A barbell rolls back against the upright plate of a steel cup and would wear its knurling there. Cover that plate.

The flat to be covered is 70 mm wide and 190 mm high. Measured down from its top edge, it has tapped M6 holes at 73 and 155 mm, on the centre line. The screws are countersunk, with 13.4 mm heads, and the barbell must never touch them, even after some wear. Users drop the barbell against the face anywhere along its height and press it back with up to 500 N. Liners wear out, so the owner must be able to change one with a hex key. Every rack takes two: 6,000 a year.

High-density polyethylene is softer than the knurling, slides well and shrugs off knocks and damp. I mill the liner from black sheet, since a plain rectangle with two holes doesn't need a mould.

It covers the full 190 mm height, because the barbell can strike anywhere. The width is 66 mm, which keeps its edges 2 mm inside the steel on each side. The corners are rounded at 4 mm.

The thickness follows from the screws. Each head sits 1 mm below the face, so the barbell misses it until that much has worn away. The countersink is then 4.4 mm deep, and an 8 mm sheet leaves 3.6 mm under it to hold the liner down. The holes are 6.6 mm, 82 mm apart and off centre to match the cup. Two screws out and the liner is changed.

The model, in OpenSCAD:

```openscad
// Back liner. The origin is the middle of the face that lies on the cup; y points up, z toward the barbell.

$fn = 96;

SCREW_D = 6;
SCREW_HOLE = 6.6;
CORNER_R = 4;
LINER_W = 66;
LINER_T = 8;
BACK_LINER_L = 190;
BACK_SCREWS = [22, -60];
SINK_D = 2.24 * SCREW_D;  // ISO 10642 M6 head, sunk below the liner's face
SINK = 1;
eps = 0.01;

module pad(length, screws) {
    difference() {
        linear_extrude(LINER_T)
            offset(r = CORNER_R)
                square([LINER_W - 2 * CORNER_R, length - 2 * CORNER_R], center = true);
        for (y = screws)
            translate([0, y, 0])
                screw_hole();
    }
}

// Through hole with a 90 degree countersink in the top face
module screw_hole() {
    sink_r = SINK_D / 2 + SINK;
    translate([0, 0, -eps])
        cylinder(h = LINER_T + 2 * eps, d = SCREW_HOLE);
    translate([0, 0, LINER_T - sink_r])
        cylinder(h = sink_r + eps, r1 = 0, r2 = sink_r + eps);
}

pad(BACK_LINER_L, BACK_SCREWS);
```
